Two of these stand one above the other on a tow tractor's hitch plate, and hold the ends of the coupling pin. The trailer's drawbar goes between them.

Datum: the pin's axis.
- Pin diameter 25 mm; it slides up and down by hand and spring.
- The hitch plate's face is 66.1 mm forward of the axis and 116 mm wide.
- A 38 mm collar on the pin comes to rest on the upper one.
- Aluminium blocks at each side begin 62 mm from the axis, and the drawbar swings until it meets them.
- Pull or push 4,000 N. If the drawbar lies on one jaw, nearly all of it acts there, at worst sideways.
- A drawbar nose of 50 kg may rest on the lower one.
- 200 a year.

A flat plate does this job, so I cut it from 19.05 mm S355 and weld it to the hitch plate.

It is 68 mm wide, well inside the blocks, and ends in an almost half-round nose 36 mm behind the pin's axis. The round end keeps corners out of the drawbar's way when the trailer swings.

The hole is 25.6 mm. The 0.6 mm of play lets a spring close the pin even when the two holes are slightly out of line after welding. Behind the hole 23 mm of steel remain.

The worst case is 4,000 N sideways on one jaw: 4,000 × 66 = 264,000 N mm at the weld, or 18 MPa in the plate. The resting nose adds about 8 MPa. The thickness mainly gives the pin a long bearing that wears slowly.

The model, in build123d:

```python
"""Hitch jaw. x points forward, z up from its underside; the pin's axis stands at x = -262, y = 0."""

import math
from build123d import *

T16 = 15.88
T19 = 19.05
CUT = Mode.SUBTRACT


def sin(degrees):
    return math.sin(math.radians(degrees))


def tan(degrees):
    return math.tan(math.radians(degrees))


def spots(place, points, z=0):
    """Places at (x, y) on the plane z of another place."""
    return [place * Pos(x, y, z) for x, y in points]


def across(half):
    """A symmetric outline from the corners of the half whose second coordinate is positive."""
    return [*half, *[(c[0], -c[1], *c[2:]) for c in reversed(half)]]


TAIL_X = -180
HITCH_X = -262
HITCH_FACE = TAIL_X - T16
JAW_HOLE = 25.6
JAW = across([(HITCH_FACE, 34), (HITCH_X - 36, 34, 33)])
VIEWS = {"x": Plane.YZ, "y": Plane.XZ, "z": Plane.XY}  # corners are (y, z), (x, z) and (x, y)


def outline(corners):
    """A sketch through corners (u, v) or (u, v, radius)."""
    ends = []
    for before, corner, after in zip([corners[-1], *corners], corners, [*corners[1:], corners[0]]):
        p = Vector(*corner[:2])
        if len(corner) < 3 or not corner[2]:
            ends.append((p, None, p))
            continue
        a, b = (Vector(*before[:2]) - p).normalized(), (Vector(*after[:2]) - p).normalized()
        half = a.get_angle(b) / 2
        ends.append((p + a * (corner[2] / tan(half)), p + (a + b).normalized() * (corner[2] / sin(half) - corner[2]), p + b * (corner[2] / tan(half))))
    with BuildSketch() as sketch:
        with BuildLine():
            for (start, middle, end), following in zip(ends, [*ends[1:], ends[0]]):
                if middle is not None:
                    ThreePointArc(start, middle, end)
                if (following[0] - end).length > 1e-5:
                    Line(end, following[0])
        make_face()
    return sketch.sketch


def prism(view, corners, start, end, mode=Mode.ADD):
    """Extrudes an outline along x, y, z or a plane's normal, from start to end."""
    plane, low = VIEWS[view] if isinstance(view, str) else view, -max(start, end) if view == "y" else min(start, end)
    extrude(plane.offset(low) * outline(corners), abs(end - start), dir=plane.z_dir, mode=mode)


def rods(view, centres, d, start, end, mode=Mode.ADD):
    """Round bars, or holes, at centres in that view."""
    plane, middle = VIEWS[view] if isinstance(view, str) else view, (start + end) / (-2 if view == "y" else 2)
    with Locations(*spots(plane.location, centres, middle)):
        Cylinder(d / 2, abs(end - start), mode=mode)


with BuildPart() as part:
    prism("z", JAW, 0, T19)
    rods("z", [(HITCH_X, 0)], JAW_HOLE, 0, T19, CUT)

result = part.part
```
